- Soft end stop for a robot's wrist, which bends both ways in the forearm's fork.
- Datum: the centre of the fork's round crotch, an outward-bulging wall of 58 mm radius. The wrist axis is 114 mm ahead of it.
- Crotch: one M3 thread on the centreline.
- Wrist nose: a 64 mm cylinder that ends 53 mm from the wrist axis. Its side should land at 126.5° of bend either way, and be free at 125°.
- Wrist body: round, of 48.5 mm radius about the wrist axis, so it turns 7.5 mm in front of the crotch.
- The drive can press with 29 N m.
- Fork gap: 71 mm, measured along the wrist axis.
- Oil mist and plastic dust.
- One per arm, 300 a year.

One piece can serve both directions, because the nose lands symmetrically about the centreline. The pad is therefore a saddle on the crotch with two lobes.

Its back follows the 58 mm radius. Each lobe has a flat 10 mm long, drawn along the nose's side at 126.5°, so the nose meets a face and not a corner. The lobes are 4 to 7 mm thick there, and the whole pad is about 46 mm across.

Between them the web is only 3 mm thick. A 3.4 mm hole through it takes an M3 button head, low between the lobes.

The pad is 12 mm wide. The drive's 29 N m acts about 47 mm from the wrist axis, which gives 620 N, or 5 MPa on 120 mm². Hard NBR suits that and resists oil.

The profile is constant, so it is cut by water jet from 12 mm sheet. A laser would char rubber of that thickness, and burning nitrile gives off hydrogen cyanide. The hole is drilled from the edge in a jig.

The model, in CadQuery:

```python
"""Wrist pad."""

import math
import cadquery as cq


def polar(radius, angle, centre=(0, 0)):
    return (centre[0] + radius * math.cos(math.radians(angle)), centre[1] + radius * math.sin(math.radians(angle)))


FORE_L = 430
J5_RANGE = 125
OVERRUN = 1.5  # degrees from the controller's limit to this pad
CLEAR = {3: 3.4, 4: 4.5, 5: 5.5, 6: 6.6, 8: 9, 10: 11}  # ISO 273 medium
FORK_X, FORK_R = 374, 58
WRIST_PAD_W, WRIST_PAD_WEB = 12, 3  # J5's stop, in the crotch
WRIST_NOSE_D = 64
WRIST_NOSE_X = 53


def make_wrist_pad():
    """It lies in the fork's crotch, with x along the forearm; the wrist's nose lands on one of its two lobes.

    The origin is on the axis of the crotch's radius, at one side of the pad: the forearm's centreline is at z = 6.
    """
    angle, web = J5_RANGE + OVERRUN, FORK_R + WRIST_PAD_WEB
    root, tip = (polar(WRIST_NOSE_D / 2, angle + 90, polar(x, angle, (FORE_L - FORK_X + FORK_R, 0))) for x in (WRIST_NOSE_X - 11, WRIST_NOSE_X - 1))
    half = [(web, 8), root, tip, (0, tip[1])]
    pad = cq.Workplane("XY").polyline(half + [(x, -y) for x, y in reversed(half)]).close().extrude(WRIST_PAD_W)
    crotch = cq.Workplane("XY").circle(FORK_R).extrude(WRIST_PAD_W)
    screw = cq.Workplane("YZ").center(0, WRIST_PAD_W / 2).circle(CLEAR[3] / 2).extrude(web)
    return pad.cut(crotch).cut(screw)


result = make_wrist_pad()
```
